The left beam of a roller deck is open on top. Its lid must also keep fingers away from the rollers' ends. Measure from the lid's top, at the middle of beam and deck: x toward the rollers, y to the rear.

- Beam: 86 mm wide, 950 mm long.
- Outer wall: M4 threads 11 mm down, at y = 0, ±152, ±304 and ±456.
- Inner wall: six 60 mm rollers, their axes 60 mm down, from y = -381 to 254 in steps of 127. A 60 mm drum end turns at y = -63.5, 122 mm down. All drop in through 64 mm slots that stay open above them. From y = -127 to 0 the whole wall is cut away as well, down to 84 mm.
- A guide strip is screwed on outside the inner wall with M4, 16 mm down, at y = -392, -202, -12, 178 and 368. At the first and third the wall is slotted away.
- Controls for 22.3 mm holes: y = -362 and 410 at x = 0; y = -185 at x = 5.
- 40 a year.

The slots must be open to change a roller and closed in use, so the lid itself closes them. It is a channel of 2 mm DC01, laser-cut and folded twice, 90 mm wide over the 86 mm beam.

The outer lip is 21 mm deep and takes seven M4 screws. The inner lip reaches down 60 mm to the rollers' axes, with round notches of 64 mm. That leaves 2 mm over each roller, too little for a finger. Over the drum a 63 mm wide tongue goes on down to 104 mm and follows the drum's end with the same gap.

Beside the tongue the lid needs the wall's help. Below the axes of the rollers at y = -127 and 0, a wall cut down to 84 mm leaves a corner 14 mm wide and 24 mm high, which lets an 8 mm fingertip in next to the turning roller. A wider tongue would not pass between the rollers, so the wall's designer is asked to let the wall stand up to 75 mm below the lid's top between the 64 mm slots, in both beams. The corner is then 6 mm wide and 15 mm high and passes less than 5 mm. The slots keep their width, so rollers and drum still drop in, and the lid fits as it is. With the lower wall the rollers must not run.

Where the wall is slotted away, the guide strip has nothing to screw into, so two holes in the lip take clinch nuts. The other three are clearance holes to threads in the wall. The controls sit in three holes in the top.

The model, in build123d:

```python
"""Left beam cover."""

import math
from build123d import *

DOWN = (0, 0, -1)
RIGHT = (1, 0, 0)
LEFT = (-1, 0, 0)
CUT = Mode.SUBTRACT
CLEAR = {3: 3.4, 4: 4.5, 5: 5.5, 6: 6.6, 8: 9, 10: 11, 12: 13.5}  # ISO 273 medium
CLINCH_HOLE = {4: 5.4, 5: 6.4}
PANEL_HOLE = 22.3  # IEC 60947-5-1 buttons and lamps
SKIN = 2
DECK_X = 400
DECK_Y = 475
DECK_TOP = 640
BEAM_W = 90
BEAM_MID = DECK_X - BEAM_W / 2
LIP_OUT, LIP_IN, LIP_SCREW_Z, LIP_SCREW_YS = 21, 26, 629, [152 * k for k in range(-3, 4)]
STRIP_Z = 624
STRIP_SCREW_YS = [-392 + 190 * k for k in range(5)]
CHAIN_PITCH = 12.7
ROLLER_LINKS = 10
DRUM_LINKS = 7
ROLLER_PITCH = ROLLER_LINKS * CHAIN_PITCH
ROLLER_D, ROLLER_Z, ROLLER_YS = 60, 580, [ROLLER_PITCH * k for k in range(-3, 3)]
DRUM_SLANT = math.degrees(math.acos(ROLLER_LINKS / 2 / DRUM_LINKS))
DRUM_Y = -ROLLER_PITCH / 2
DRUM_Z = ROLLER_Z - DRUM_LINKS * CHAIN_PITCH * math.sin(math.radians(DRUM_SLANT))
ROLLER_SLOT = ROLLER_D + 4
GUARD_END = 44
GUARD_TONGUE_Z = 536
ESTOPS, DOMES, START = [(-BEAM_MID, -362), (BEAM_MID, 435)], [(BEAM_MID, -430), (-BEAM_MID, 410)], (-BEAM_MID + 5, -185)


def facing(point, way):
    """A place at the point whose z axis looks along the way."""
    return Plane(point, z_dir=way).location


def outline(corners):
    """A face through corners (u, v) or (u, v, radius)."""
    face = Face(Wire.make_polygon([(c[0], c[1], 0) for c in corners]))
    for u, v, radius in (c for c in corners if len(c) == 3):
        face = face.fillet_2d(radius, [min(face.vertices(), key=lambda p: math.hypot(p.X - u, p.Y - v))])
    return face


def folded(line, t, radius):
    """Section of a sheet bent at right angles; it lies to the left of the line."""
    ways = [(Vector(b) - Vector(a)).normalized() for a, b in zip(line, line[1:])]
    near, far = [], []
    for point, before, after in zip(line, [None, *ways], [*ways, None]):
        shift = sum((Vector(-w.Y, w.X) * t for w in (before, after) if w is not None), Vector())
        radii = [(), ()] if before is None or after is None else [(radius + t,), (radius,)][::1 if before.cross(after).Z > 0 else -1]
        near.append((*point, *radii[0]))
        far.append((point[0] + shift.X, point[1] + shift.Y, *radii[1]))
    return outline(near + far[::-1])


def boss(d, points, way, length, mode=Mode.ADD):
    with Locations(*[facing(p, way) for p in points]):
        Cylinder(d / 2, length, align=(Align.CENTER, Align.CENTER, Align.MIN), mode=mode)


def holes(d, points, way, depth):
    boss(d, points, way, depth, CUT)


AXLES = [(y, ROLLER_Z) for y in ROLLER_YS] + [(DRUM_Y, DRUM_Z)]
STRIP_LIP_YS = [y for y in STRIP_SCREW_YS if any(abs(y - slot) < ROLLER_SLOT / 2 for slot in ROLLER_YS)]  # over a slot, the strip's nut sits in the cover's lip
side = -1

front, rear, tongue = ROLLER_YS[0] - GUARD_END, ROLLER_YS[-1] + GUARD_END, (ROLLER_PITCH - ROLLER_SLOT) / 2
lip, level_z, tip = -LIP_IN, ROLLER_Z - DECK_TOP, GUARD_TONGUE_Z - DECK_TOP
with BuildPart() as cover:
    with BuildSketch(Plane.XZ):
        add(folded([(BEAM_W / 2, -LIP_OUT), (BEAM_W / 2, 0), (-BEAM_W / 2, 0), (-BEAM_W / 2, -LIP_IN)], SKIN, SKIN))
    extrude(amount=DECK_Y, both=True)
    with BuildSketch(Plane.YZ.offset(-BEAM_W / 2)):
        add(outline([(front, lip), (front, level_z, 4), (DRUM_Y - tongue, level_z), (DRUM_Y - tongue, tip), (DRUM_Y + tongue, tip), (DRUM_Y + tongue, level_z), (rear, level_z, 4), (rear, lip)]))
        with Locations(*[(y, z - DECK_TOP) for y, z in AXLES]):
            Circle(ROLLER_SLOT / 2, mode=CUT)
    extrude(amount=SKIN)
    holes(CLEAR[4], [(BEAM_W / 2, y, LIP_SCREW_Z - DECK_TOP) for y in LIP_SCREW_YS], LEFT, SKIN)
    for y in STRIP_SCREW_YS:
        holes(CLINCH_HOLE[4] if y in STRIP_LIP_YS else CLEAR[4], [(-BEAM_W / 2, y, STRIP_Z - DECK_TOP)], RIGHT, SKIN)
    holes(PANEL_HOLE, [(abs(x) - BEAM_MID, y, 0) for x, y in [*ESTOPS, *DOMES, START] if x * side > 0], DOWN, SKIN)
    if side < 0:
        mirror(about=Plane.YZ, mode=Mode.REPLACE)

result = cover.part
```
